- Job: the upright of a floor-standing lift assist, carrying a jib that turns all round.
- Datum: the foot, on the centre line. A 20 mm floor plate lies below it; a round 230 mm head flange lies on top at 1,860 mm.
- Load: 2.75 kN m of bending in any direction, 4.1 kN m if the hook snags.
- Stiffness: the payload's share, 2.12 kN m, may lower the hook by at most 8 mm at 2.7 m radius through this part's bending.
- Mains inlet: a 110 x 170 mm plate, centred 230 mm up the rear face, held by M5 screws at ±45 mm across and ±70 mm up. Its cord clamp reaches 72 mm inward.
- An M4 earth stud sits 95 mm below that plate's centre. Its nut is fitted by hand from inside.
- An 8 mm mains lead climbs inside and twists by one turn.
- Dry hall; 150 a year.

Stiffness decides the section. A 150 mm square tube with a 5 mm wall lowers the hook by about 5 mm; a 120 mm tube of the same wall would give 10 mm and miss the limit. Square tube also offers a flat face for the inlet plate, and its hollow takes the mains lead.

It is S355 tube, sawn to 1,860 mm and welded to both plates, so stock material needs little work.

A slot 70 mm wide and 130 mm high is milled in the rear face only. It passes the cord clamp and a hand, and its lower edge is 30 mm above the earth stud. Its round ends leave no sharp corners in the loaded wall. At this weakest section, 2.75 kN m gives about 36 MPa with the jib over a corner, and a snag about 53 MPa.

Four M5 threads and one M4 are tapped straight into the 5 mm wall.

The model, in CadQuery:

```python
"""Column."""

import cadquery as cq

BASE_T = 20
COLUMN_W, COLUMN_L = 150, 1860
COLUMN_WALL, INLET_Z = 5, 250  # wall, and the mains inlet on the far side
HAND_HOLE_W = 70
HAND_HOLE_L = 130
INLET_SCREWS = [(x, y) for x in (-45, 45) for y in (-70, 70)]
STUD_DROP = 95  # the column's earth stud, whose nut is reached through the hand hole


def box_section(w, h, wall, length):
    """A cold-formed hollow section, EN 10219."""
    corner = 2 * wall
    outer = cq.Workplane("XY").rect(w, h).extrude(length).edges("|Z").fillet(corner)
    inner = (
        cq.Workplane("XY")
        .rect(w - 2 * wall, h - 2 * wall)
        .extrude(length)
        .edges("|Z")
        .fillet(corner - wall)
    )
    return outer.cut(inner)


# hand hole, M5 inlet screws and M4 earth stud, all through the far wall
openings = (
    cq.Workplane("XZ", origin=(0, COLUMN_W / 2, INLET_Z - BASE_T))
    .slot2D(HAND_HOLE_L, HAND_HOLE_W, 90)
    .pushPoints(INLET_SCREWS)
    .circle(5 / 2)
    .pushPoints([(0, -STUD_DROP)])
    .circle(4 / 2)
    .extrude(COLUMN_WALL + 2)
)

result = box_section(COLUMN_W, COLUMN_W, COLUMN_WALL, COLUMN_L).cut(openings)
```
